Two of these plates, one above and one below, hold the two swinging blades of a drone's rotor. From the rotor's axis, the motor's hub offers M5 screws on a 28 mm square and a round shaft head, 22 mm across and 4 mm high, that should centre the lower plate. The blades pivot on 10 mm shoulder screws at 48 mm either side, with 30 mm washers against the plate. At 2,150 rpm a blade pulls outward with about 3.6 kN, shared by the two plates; the rotor also lifts 441 N at peak. Rain, spray and grit reach it. Four rotors per drone at 5,000 drones make 40,000 plates a year.

The load is mostly a straight pull from one pivot to the other, so a flat plate is the right shape. At 40,000 a year it is pierced and blanked from 5 mm 6061-T6. Only the pivots are reamed to 10 mm, because their position sets the balance.

Each plate takes 1.8 kN a side. Across the middle, 48 mm of width less the 22.2 mm hole leaves 129 mm², or 14 MPa; the section through a pivot comes to the same. The shoulder screw presses on 10 x 5 mm with 36 MPa. The blades' lift bends the plates as well, and a whirl test has to cover that.

The ends run 16 mm past the pivots, so the 30 mm washers are fully supported. The plate narrows toward them to save weight at the ends. The centre hole fits over the shaft's head with 0.2 mm of play. One shape serves above and below.

CAD program (FreeCAD, mm):

```python
"""Propeller plate."""

import FreeCAD as App
import Part
from FreeCAD import Vector

CLEAR = {3: 3.4, 4: 4.5, 5: 5.5, 6: 6.6}  # ISO 273 medium
SHOULDER_BOLT = 10
SHAFT_HEAD = 22
PLATE_T = 5
PROP_SCREWS = (28, 28)
PIVOT_R = 48
SIDES = (-1, 1)


def corners(size, at=(0, 0)):
    return [(at[0] + i * size[0] / 2, at[1] + j * size[1] / 2) for i in SIDES for j in SIDES]


def both_sides(points):
    return [*points, *[(-x, y) for x, y in reversed(points)]]


def hole(d, x, y):
    return Part.makeCylinder(d / 2, PLATE_T + 2, Vector(x, y, -1))


def plate_blank():
    end = PIVOT_R + 16
    points = [Vector(x, y, 0) for x, y in both_sides([(20, -24), (end, -14), (end, 14), (20, 24)])]
    blank = Part.Face(Part.makePolygon([*points, points[0]])).extrude(Vector(0, 0, PLATE_T))
    upright = [e for e in blank.Edges if e.BoundBox.ZLength > PLATE_T / 2]
    return blank.makeFillet(10, upright)


PLATE_HOLES = [hole(SHOULDER_BOLT, s * PIVOT_R, 0) for s in SIDES]

holes = [hole(SHAFT_HEAD + 0.2, 0, 0)]
holes += [hole(CLEAR[5], x, y) for x, y in corners(PROP_SCREWS)]
holes += PLATE_HOLES

plate = plate_blank().cut(Part.makeCompound(holes))

result = plate
Part.show(result)
```
